A robot vacuum cleaner rests its nose on a small swivelling caster. This part carries the roller and turns with it. The datum is the floor point under the swivel axis, with z up and y to the rear.

- Swivel: a 4 mm steel stem, standing from z = 25.5 up into a chassis boss whose lower face is at z = 34.
- Well: 22 mm radius, roof at z = 34. Its rim is at z = 10, and at z = 16 in front.
- Roller: an 11.5 mm radius ball with flats, 19.2 mm wide, on a 3 × 28 mm steel pin at y = 7, z = 11.5. The pin must go in without tools.
- Load: 5 N at rest; 36 N if the whole robot lands on it.
- Sill edges up to 20 mm slide in from the front and must not catch.
- Dust, hair and damp floors.
- 60,000 a year.

The turret must turn freely, grip a stem and let a pin snap in. Acetal does all three: it slides well and springs back. It is injection moulded.

A 21 mm radius leaves 1 mm to the well. Only a 6 mm ring touches the roof, so friction has a short lever.

The stem is pressed in over 7.7 mm. A landing puts 36 N × 7 mm = 252 N·mm on it; 6 × 252 / (4 × 7.7²) gives about 6 MPa at the seat's ends, which acetal bears.

The pin enters from below through a 2.64 mm neck into a 3 mm seat. At the pin's height the roller has about 0.3 mm at each side and 0.7 mm round it.

In front, the dome is cut to a cone that rises 0.8 mm per mm. It meets the turret's front at about z = 17, just above the well's rim, so a sill finds no step. A trough from above leaves walls of about 1.7 mm round most of the pocket. At its two rear corners about 3.5 mm stays, and beyond the pin's ends about 4.5 mm. These spots may sink or hold voids, but they carry no fit.

CAD program (FreeCAD, mm):

```python
"""Caster turret."""

import math
import FreeCAD as App
import Part
from FreeCAD import Vector

DRAFT = 0.6
ROOT_R = 0.8
GRIP = 0.08
CASTER_ROOF_Z = 34
TURRET_R = 21
CASTER_R = 11.5
CASTER_TRAIL = 7
TURRET_Z = 4.5
TURRET_TOP = 27
TURRET_SLOPE = 0.8
STEM_D = 4
STEM_Z = 25.5
TURRET_WALL, TURRET_DECK_Z, TROUGH_Y, TROUGH_FLOOR = 1.7, 25.8, 4, [(9, 6.7), (25, 19.5)]
UP = Vector(0, 0, 1)


def lean(height, angle=DRAFT):
    """How far a wall of this height leans at the draft angle."""
    return height * math.tan(math.radians(angle))


def poly(*corners):
    return Part.Face(Part.makePolygon([*corners, corners[0]]))


def rounded(room, r, mouth):
    """A room with all its edges rounded but those of its mouth, which is level: it leaves inside corners of that radius."""
    edges = []
    for edge in room.Edges:
        middle = edge.valueAt(edge.getParameterByLength(edge.Length / 2))
        if abs(middle.z - mouth) < 0.01:
            continue
        faces = [face for face in room.Faces if any(edge.isSame(e) for e in face.Edges)]
        normals = [face.normalAt(*face.Surface.parameter(middle)) for face in faces]
        if len(normals) == 2 and normals[0].cross(normals[1]).Length > 0.4:
            edges.append(edge)
    return room.makeFillet(r, edges)


def turned(section, centre=(0, 0)):
    """A section of (radius, z) revolved about an upright axis."""
    x, y = centre
    return poly(*[Vector(x + r, y, z) for r, z in section]).revolve(Vector(x, y, 0), UP, 360)


def press_seat(d, floor, land, mouth, centre=(0, 0)):
    """A bore that grips from its floor to the end of its land, with a tapered lead-in from there to its mouth."""
    r = d / 2 - GRIP / 2
    return turned([(0, floor), (r, floor), (r, land), (r + 0.2, mouth), (0, mouth)], centre)


def caster_pocket():
    foot, top = TURRET_Z - 1, TURRET_DECK_Z - TURRET_WALL
    inset = lean(top - foot)
    r = CASTER_R + 0.8
    barrel = Part.makeCone(r, r - inset, top - foot, Vector(0, CASTER_TRAIL, foot))
    cheeks = poly(
        Vector(-10, -30, foot),
        Vector(10, -30, foot),
        Vector(10 - inset, -30, top),
        Vector(-10 + inset, -30, top),
    ).extrude(Vector(0, 60, 0))
    return rounded(barrel.common(cheeks).removeSplitter(), TURRET_WALL / 2, foot)


def turret_dome():
    """Ahead of the roller it is cut away to a cone, which carries a sill's edge on from the nose's ramp."""
    low, foot, rim, mouth = TURRET_Z, TURRET_Z - 1, TURRET_R - 0.2, CASTER_R + 0.8
    arc = Part.Arc(Vector(0, 0, low), Vector(11, 0, low + 1.5), Vector(rim, 0, 12)).toShape()
    sides = Part.makePolygon([Vector(rim, 0, 12), Vector(TURRET_R, 0, TURRET_TOP), Vector(0, 0, TURRET_TOP), Vector(0, 0, low)])
    dome = Part.Face(Part.Wire([arc, *sides.Edges])).revolve(Vector(0, 0, 0), UP, 360)
    cone = Part.makeCone(mouth - 1 / TURRET_SLOPE, mouth + 29 / TURRET_SLOPE, 30, Vector(0, CASTER_TRAIL, foot))
    return dome.common(cone).removeSplitter()


def room_plan(z, out=0):
    """The outline of the room round the roller's pocket, with blunted corners and its walls moved out."""
    bore, side, blunt = TURRET_R - 2.1, 10 + TURRET_WALL + 0.1, 1.6
    inner = CASTER_R + 0.8 + TURRET_WALL + 0.1
    tip = Vector(side + blunt, math.sqrt((bore - blunt) ** 2 - (side + blunt) ** 2), z)
    heel = Vector(side - blunt, CASTER_TRAIL - math.sqrt((inner - blunt) ** 2 - (side - blunt) ** 2), z)
    a = math.atan2(tip.y, tip.x)
    b = math.atan2(heel.y - CASTER_TRAIL, heel.x)

    def around(centre, r, *angles):
        return [centre + Vector(r * math.cos(t), r * math.sin(t), 0) for t in angles]

    right = around(tip, blunt + out, a, (a + math.pi) / 2, math.pi) + around(heel, blunt - out, 0, b / 2, b)
    left = [Vector(-p.x, p.y, p.z) for p in reversed(right)]
    curves = [
        Part.Arc(*right[:3]),
        Part.LineSegment(right[2], right[3]),
        Part.Arc(*right[3:]),
        Part.Arc(right[5], Vector(0, CASTER_TRAIL - inner + out, z), left[0]),
        Part.Arc(*left[:3]),
        Part.LineSegment(left[2], left[3]),
        Part.Arc(*left[3:]),
        Part.Arc(left[5], Vector(0, -bore - out, z), right[0]),
    ]
    return Part.Wire([curve.toShape() for curve in curves])


def turret_room():
    """A trough round the roller's pocket, with a conical floor and a block over each end of the pin."""
    trough = turned([*TROUGH_FLOOR, *[(r, TURRET_TOP) for r, _ in TROUGH_FLOOR[::-1]]], (TROUGH_Y, 0))
    trough = trough.rotated(Vector(0, 0, 0), UP, 90)
    walls = Part.makeLoft([room_plan(5), room_plan(TURRET_TOP, lean(TURRET_TOP - 5, 1))], True, True)
    room = rounded(trough.common(walls).removeSplitter(), TURRET_WALL / 2, TURRET_TOP)

    top = CASTER_R + 3.3
    flare = lean(top - 5, 2)
    block = poly(
        Vector(-TURRET_R, CASTER_TRAIL - 3.2, top),
        Vector(-TURRET_R, CASTER_TRAIL + 3.2, top),
        Vector(-TURRET_R, CASTER_TRAIL + 3.2 + flare, 5),
        Vector(-TURRET_R, CASTER_TRAIL - 3.2 - flare, 5),
    ).extrude(Vector(2 * TURRET_R, 0, 0))
    block = block.makeFillet(1.5, [e for e in block.Edges if e.Length > TURRET_R and e.CenterOfMass.z > top - 0.01])
    return rounded(room.cut(block).removeSplitter(), ROOT_R, TURRET_TOP)


def pin_slot():
    """A round seat for the pin over a throat that widens downwards, drawn in y and z and extruded along x."""
    x, y, z, r, neck = -14.1, CASTER_TRAIL, CASTER_R, 1.5, 1.32
    meet = z - math.sqrt(r ** 2 - neck ** 2)
    seat = Part.Arc(Vector(x, y - neck, meet), Vector(x, y, z + r), Vector(x, y + neck, meet)).toShape()
    throat = Part.makePolygon([
        Vector(x, y + neck, meet),
        Vector(x, y + neck, z - 1),
        Vector(x, y + 1.9, 5),
        Vector(x, y - 1.9, 5),
        Vector(x, y - neck, z - 1),
        Vector(x, y - neck, meet),
    ])
    return Part.Face(Part.Wire([seat, *throat.Edges])).extrude(Vector(-2 * x, 0, 0))


turret = turret_dome()
turret = turret.cut(turret_room()).removeSplitter()
deck_r = TURRET_R - TURRET_WALL + 0.1
turret = turret.cut(Part.makeCone(deck_r, deck_r + 0.1, TURRET_TOP - TURRET_DECK_Z, Vector(0, 0, TURRET_DECK_Z))).removeSplitter()

boss_r, boss_h = STEM_D / 2 + 2.4, CASTER_ROOF_Z - 0.5 - TURRET_DECK_Z
turret = turret.fuse(Part.makeCone(boss_r, boss_r - lean(boss_h), boss_h, Vector(0, 0, TURRET_DECK_Z))).removeSplitter()
boss_root = [
    e for e in turret.Edges
    if abs(e.CenterOfMass.z - TURRET_DECK_Z) < 0.01
    and isinstance(e.Curve, Part.Circle)
    and abs(e.Curve.Radius - boss_r) < 0.01
]
turret = turret.makeFillet(ROOT_R, boss_root)

turret = turret.fuse(Part.makeCylinder(STEM_D / 2 + 1, 0.5, Vector(0, 0, CASTER_ROOF_Z - 0.5))).removeSplitter()  # a small thrust face turns easily
turret = turret.cut(press_seat(STEM_D, STEM_Z, CASTER_ROOF_Z - 0.8, CASTER_ROOF_Z)).removeSplitter()
turret = turret.cut(caster_pocket()).removeSplitter()
turret = turret.cut(pin_slot()).removeSplitter()  # the pin snaps in

result = turret
Part.show(result)
```
